A robot's 1.2 kg battery, 60 mm long, 204 mm wide and 54 mm high, hangs under a stepped steel chassis, and this part must hold it there yet let a dealer take it out from below with hand tools. Measured from the lower plate's underside at the rear face of the step, on the centre line, the battery's front lies 0.4 mm back and its base 25 mm down; two foam pads above it, 40 mm square and 6 mm thick when free, are to be squeezed to 4 mm, and the lower plate has M3 threads 17 mm ahead at 36 and 78 mm to each side. A cover's floor lies 28 mm down and moving motors begin 72 mm back. Jolts reach three times the battery's weight; 2,000 a year.

Only 3 mm lies between battery and cover, so the floor has to be thin: 2 mm steel sheet leaves 1 mm free. Laser and press brake suit this, as every wall is a plain bend.

All four screws sit in one front flange, where a driver reaches them from below. The floor hangs from it as a bracket 180 mm wide. Three times 12 N, acting 47 mm behind the screws, makes 1.7 N m; on 180 × 2² / 6 = 120 mm³ that is 14 MPa. Soft foam, which presses with 0.01 MPa when squeezed by a third, adds 32 N over both pads and makes it 27 MPa; mild steel yields at 235. Bending of flange, front wall and floor then lowers the floor's rear edge by 0.4 mm. That leaves 0.6 mm above the cover, so floor and flange must be parallel within half a degree. Firm foam, at 0.04 MPa, would push with 128 N and lower the edge by 0.9 mm, so the pads must be soft.

A rear lip rises 17 mm beside the battery, and a tab at each end 15 mm, with 0.4 mm of play. They stop it sliding, while the foam stops it rattling. The end tabs are only 36 mm wide and stand clear of the floor's other edges, so that they bend freely. Zinc plating protects the sheet.

CAD program (FreeCAD, mm):

```python
"""Battery cradle. Screwed under the chassis' lower plate (WING_Z is its underside), it presses the battery against two foam pads under the upper plate.
X is forward, Y left, Z up. The origin is on the ground under the drive wheels' axle; the brief's datum lies at (93, 0, 64)."""

import FreeCAD as App
import Part
from FreeCAD import Vector

SIDES = (1, -1)  # left, right
DOWN = Vector(0, 0, -1)
CLEAR = {2.9: 3.4, 3: 3.4, 4: 4.5, 4.2: 4.8, 4.8: 5.5, 5: 5.5, 6: 6.6, 8: 9}


def pairs(*places):
    """Each place (x, y) on the left and on the right."""
    return [(x, s * y) for x, y in places for s in SIDES]


PLATE = 3
SHEET = 2
WING_Z = 64
HAT_HALF = 96
BATTERY = (60, 204, 54)
BATTERY_Z = 39
BATTERY_PLAY = 0.4
BATTERY_X = HAT_HALF - PLATE - BATTERY_PLAY - BATTERY[0] / 2
CRADLE_HALF, CRADLE_SCREWS = 90, pairs((110, 36), (110, 78))


def rod(d, length, at, way):
    return Part.makeCylinder(d / 2, length, at, way)


def bent(points, normal, t):
    """The section of a sheet t thick through these mid-line points, bent square with an inside radius of t."""
    r = 1.5 * t
    edges = []
    for path in (points, points[::-1]):  # out along one face, back along the other
        ways = [(b - a).normalize() for a, b in zip(path, path[1:])]
        across = [normal.cross(way) * (t / 2) for way in ways]
        last = path[0] + across[0]
        for i, corner in enumerate(path[1:-1]):
            u, v = ways[i], ways[i + 1]
            centre = corner - u * r + v * r
            middle = centre + (corner - centre).normalize() * r
            a = corner - u * r + across[i]
            m = middle + (across[i] + across[i + 1]).normalize() * (t / 2)
            b = corner + v * r + across[i + 1]
            edges.append(Part.LineSegment(last, a).toShape())
            edges.append(Part.Arc(a, m, b).toShape())
            last = b
        tip = path[-1] + across[-1]
        edges.append(Part.LineSegment(last, tip).toShape())
        edges.append(Part.LineSegment(tip, path[-1] - across[-1]).toShape())
    return Part.Face(Part.Wire(edges))


top, floor = WING_Z - SHEET / 2, BATTERY_Z - SHEET / 2
front, rear = (BATTERY_X + s * (BATTERY[0] / 2 + BATTERY_PLAY + SHEET / 2) for s in SIDES)
end = BATTERY[1] / 2 + BATTERY_PLAY + SHEET / 2

profile = [(CRADLE_SCREWS[0][0] + 12, top), (front, top), (front, floor), (rear, floor), (rear, floor + 18)]
section = bent([Vector(x, -CRADLE_HALF, z) for x, z in profile], Vector(0, 1, 0), SHEET)
cradle = section.extrude(Vector(0, 2 * CRADLE_HALF, 0))

profile = [(-end, floor + 16), (-end, floor), (end, floor), (end, floor + 16)]
section = bent([Vector(BATTERY_X - 18, y, z) for y, z in profile], Vector(1, 0, 0), SHEET)
cradle = cradle.fuse(section.extrude(Vector(2 * 18, 0, 0))).removeSplitter()

cradle = cradle.cut([rod(CLEAR[3], SHEET, Vector(x, y, WING_Z), DOWN) for x, y in CRADLE_SCREWS])

result = cradle
Part.show(result)
```
